Please draw the bracket that holds an inspection camera under a steel tray, looking straight down at a mould about 1 m below. One pixel there is 0.12 mm, so it must not quiver.

Datum: the tray's underside, on the lens axis.
- Camera: 29 x 29 x 42 mm. On its rear side it has two M3 threads, 5 mm deep, 20 mm apart and 12 mm above its lower face. With its lens it weighs 170 g.
- The lens reaches 40 mm below the camera. A translucent sheet lies 116 mm below the tray, with a 40 mm hole on the lens axis to look through; the lens must stay above it.
- A cable plug stands 16 mm up from the camera's top.
- The tray has two M4 threads, 24 mm apart, 38.5 mm behind the axis.

Strong lamps surround it. We make 60 machines a year.

The lens should come close to the sheet without touching it. Putting the camera's lower face 68 mm below the tray ends the lens at 108 mm, 8 mm above the sheet. The plug then has 10 mm of air over it.

A folded bracket would be cheaper, but its bend sets the camera's angle: one degree is 17 mm at the mould. I mill an L from 6061, so both faces are cut square in one set-up with the part on its side. Sixty a year suits that.

The arm is 8 mm thick, 40 mm wide and stands against the camera's rear. The foot is 10 mm thick and 34 mm long. A 7 mm radius in the corner stiffens it and suits the cutter.

Two 3.4 mm holes through the arm take the camera's screws from behind, and two 4.5 mm holes through the foot take the M4 screws from below. It is anodised black so that the lamps don't glint off it beside the lens.

CAD program (build123d, mm):

```python
"""Camera hanger."""

from build123d import *

UP = (0, 0, 1)
RIGHT = (1, 0, 0)
BACK = (0, 1, 0)
FRONT = (0, -1, 0)
SIDES = (-1, 1)
CUT = Mode.SUBTRACT
CLEAR = {3: 3.4, 4: 4.5, 5: 5.5, 6: 6.6, 8: 9, 12: 13.5}
SUNK = {3: 6.5, 4: 8, 5: 10, 6: 11}
CAMERA = 29
CAMERA_DROP = 68
CAMERA_SCREWS = [(x * 10, CAMERA / 2, 12 - CAMERA_DROP) for x in SIDES]
HANGER_SCREWS = [(x * 12, CAMERA / 2 + 24, 0) for x in SIDES]


def facing(points, way, places=(Pos(),)):
    """A location at each point of each place, with its z along way."""
    return [place * Plane(p, z_dir=way).location for place in places for p in points]


def holes(points, way, d, depth):
    """Round holes in the face that looks along way."""
    with Locations(*facing(points, way)):
        Cylinder(d / 2, depth, align=(Align.CENTER, Align.CENTER, Align.MAX), mode=CUT)


def bolt_holes(points, way, m, depth, sunk=0):
    holes(points, way, CLEAR[m], depth)
    if sunk:
        holes(points, way, SUNK[m], sunk)


def outline(corners):
    """A sketch through corners (u, v) or (u, v, radius)."""
    with BuildSketch() as sketch:
        Polygon(*[c[:2] for c in corners], align=None)
        for u, v, radius in [c for c in corners if len(c) > 2]:
            fillet(sketch.vertices().sort_by_distance((u, v, 0))[0], radius)
    return sketch.sketch


def prism(along, sketch, start, end, mode=Mode.ADD):
    """Extrudes a sketch in (y, z) along "x", in (x, z) along "y", or in (x, y) along "z"."""
    plane, way = {"x": (Plane.YZ.offset(start), RIGHT), "y": (Plane.XZ.offset(-start), BACK), "z": (Plane.XY.offset(start), UP)}[along]
    extrude(plane.location * sketch, end - start, dir=way, mode=mode)


y = CAMERA / 2
with BuildPart() as hanger:
    prism("x", outline([(y, 0), (y, -CAMERA_DROP), (y + 8, -CAMERA_DROP), (y + 8, -10, 7), (y + 34, -10), (y + 34, 0)]), -20, 20)
    bolt_holes(HANGER_SCREWS, UP, 4, 10)
    bolt_holes(CAMERA_SCREWS, FRONT, 3, 8)

result = hanger.part
```
